- Insulates one earthed clamping screw from two grid supports, at 1,200 V and -500 V, and passes the screw's force to the lower one.
- Datum: the underside of the lower support, with up towards the front plate.
- Lower support: 0 to 6 mm, hole 9.5 mm. It must be free to slide sideways as it heats.
- Upper support: 10 to 16 mm, hole 8.5 mm, centred by this part. A spacer of the same bore fills 16 to 19 mm, where the earthed plate begins.
- The screw's shoulder is 5 mm in diameter; its head stops 11 mm below the datum. On the head sit disc springs, 2.7 mm high when pressed 0.8 mm, then a steel cup with a 0.8 mm floor. The cup is 15.5 mm wide and 6 mm deep inside, and shades this part from sputtered metal.
- Force: 160 N.
- Vacuum, up to about 500 °C (estimate).
- Six per source, 720 a year.

Heat, vacuum and 1,700 V between the supports call for a dense ceramic. Alumina carries the 160 N easily: the head bears on about 42 mm², so 3.8 MPa.

The part is a headed tube. Springs and cup leave 11 - 2.7 - 0.8 = 7.5 mm for the head, so the cup's edge stays 1.5 mm from the live support. At 12 mm across, the head still overlaps the 9.5 mm hole by 0.5 mm when the support has slid as far as the stem allows.

The 8 mm stem centres the upper support with 0.25 mm a side. It is 18.5 mm long, 0.5 mm short of the plate; if it touched, the screw would press on the stem and not on the stack. The 5.3 mm bore clears the shoulder and leaves a 1.35 mm wall.

So long and thin a stem would pack unevenly in a plain die, so the blank is pressed isostatically, turned to shape while soft, then fired. It needs no grinding: 1% on the head is 0.08 mm, a tenth of the springs' travel.

The part in build123d (millimetres):

```python
"""Stack bush."""

from math import sqrt
from build123d import *

UP = (Align.CENTER, Align.CENTER, Align.MIN)
DOWN = (Align.CENTER, Align.CENTER, Align.MAX)
BODY_H = 251
PLATE_T = 6
PLATE_Z = BODY_H - PLATE_T
GRID_T = 0.5
BALL_D = 5
BALL_SEAT = 4
RIM_GAP = sqrt(BALL_D**2 - BALL_SEAT**2)
SPACER_H = 3
SUPPORT_T = 6
ACCEL_SUPPORT_Z = PLATE_Z - SPACER_H - SUPPORT_T
ACCEL_Z = ACCEL_SUPPORT_Z - GRID_T
SCREEN_Z = ACCEL_Z - RIM_GAP - GRID_T
SCREEN_SUPPORT_Z = SCREEN_Z - SUPPORT_T
BUSH_D = 12
BUSH_H = 7.5
BUSH_BORE = 5.3
STEM_D = 8
STEM_L = PLATE_Z - SCREEN_SUPPORT_Z - 0.5

with BuildPart() as p:
    Cylinder(BUSH_D / 2, BUSH_H, align=DOWN)
    Cylinder(STEM_D / 2, STEM_L, align=UP)
    Hole(BUSH_BORE / 2)

result = p.part
```
